At the elbow of an arm-exercising machine, the forearm rail must swivel 45° each way under a fixed block. Your part holds the joint together. Datum: the swivel axis, at mid-height of the rail's hub. The hub is 44 mm across and 23.8 high, turns on a dowel 8 × 36, and its 34 mm wide rail leaves towards −x. Above, a clamp block covers 30 × 54 with its underside at 19; four M4 screws come down at (±9.5,±22), reaching 5 mm below that. From +x an index plunger, thread M12 × 1.5 and 20 long with a 6 mm pin travelling 6, must drop into holes in the hub's rim at mid-height. Someone leaning on a forearm support brings 48 N m in pitch and 26 N m in roll. Hand-operated, wiped clean, 200 a year.

The hub needs support above and below, and a free way for the rail to swing. That gives a C: two 7 mm jaws, 24 apart, joined by a 12 mm wall behind the hub. The sides are open.

In pitch the hub levers the jaws apart at its edges: 48 / 0.044 = 1,090 N. At the root of a jaw that gives roughly 110 MPa, and the roll adds some 35 MPa of shear. 6061-T6 yields near 275, so milled aluminium will do and keeps the arm light.

The wall stands 22.5 from the axis, 0.5 clear of the hub, and gives the plunger 12 mm of thread with room for a lock nut. The jaws hold the dowel in a 7.98 hole, reamed in line before the slot is cut. The hole is blind: the dowel rests shut in under the block, and a 4 mm hole below lets a punch drive it out. The block's screws go into threads in the upper jaw.

The part in CadQuery (millimetres):

```python
"""Elbow bracket. About the elbow pin, at the lower rail's height."""

import cadquery as cq

BLOCK_W = 54
BLOCK_SCREWS = [(x, y) for x in (-9.5, 9.5) for y in (-22, 22)]
ELBOW_PLATE = 7
ELBOW_GAP = 24
ELBOW_BACK = 22.5
ELBOW_WALL = 12
ELBOW_PIN_L = 36
HUB_D = 44

back, top = ELBOW_BACK + ELBOW_WALL, ELBOW_GAP / 2 + ELBOW_PLATE

# the lower jaw follows the hub
jaw = (
    cq.Workplane("XY", origin=(0, 0, -top))
    .moveTo(ELBOW_BACK, -BLOCK_W / 2)
    .lineTo(ELBOW_BACK - 2, -BLOCK_W / 2)
    .lineTo(ELBOW_BACK - 9, -HUB_D / 2)
    .lineTo(0, -HUB_D / 2)
    .threePointArc((-HUB_D / 2, 0), (0, HUB_D / 2))
    .lineTo(ELBOW_BACK - 9, HUB_D / 2)
    .lineTo(ELBOW_BACK - 2, BLOCK_W / 2)
    .lineTo(ELBOW_BACK, BLOCK_W / 2)
    .close()
    .extrude(ELBOW_PLATE)
    .edges(cq.selectors.BoxSelector((ELBOW_BACK - 10, -BLOCK_W, -top - 1), (ELBOW_BACK - 8, BLOCK_W, 0)))
    .fillet(8)
)

# the upper jaw and the wall behind
below = cq.Workplane("XY", origin=(ELBOW_BACK - HUB_D, 0, -top - 1)).box(
    2 * HUB_D, 2 * BLOCK_W, ELBOW_GAP + ELBOW_PLATE + 1, centered=(True, True, False)
).translate((0, 0, 0))
bracket = (
    cq.Workplane("XY", origin=((back - HUB_D / 2) / 2, 0, 0))
    .box(back + HUB_D / 2, BLOCK_W, 2 * top)
    .edges("|Z and <X")
    .fillet(14)
    .edges("|Z and >X")
    .fillet(4)
    .cut(below)
    .union(jaw)
)

result = (
    bracket
    .faces(">Z").workplane(origin=(0, 0, 0))
    .hole(2 * 3.99, ELBOW_PIN_L + 0.6)  # reamed for the pin, which lies shut in under the block
    .faces(">Z").workplane(origin=(0, 0, 0))
    .hole(4)  # for a punch
    .faces(">Z").workplane(origin=(0, 0, 0))
    .pushPoints(BLOCK_SCREWS)
    .hole(4, top)  # M4
    .faces(">X").workplane(origin=(0, 0, 0))
    .hole(12, ELBOW_WALL)  # M12 x 1.5 for the index plunger
)
```
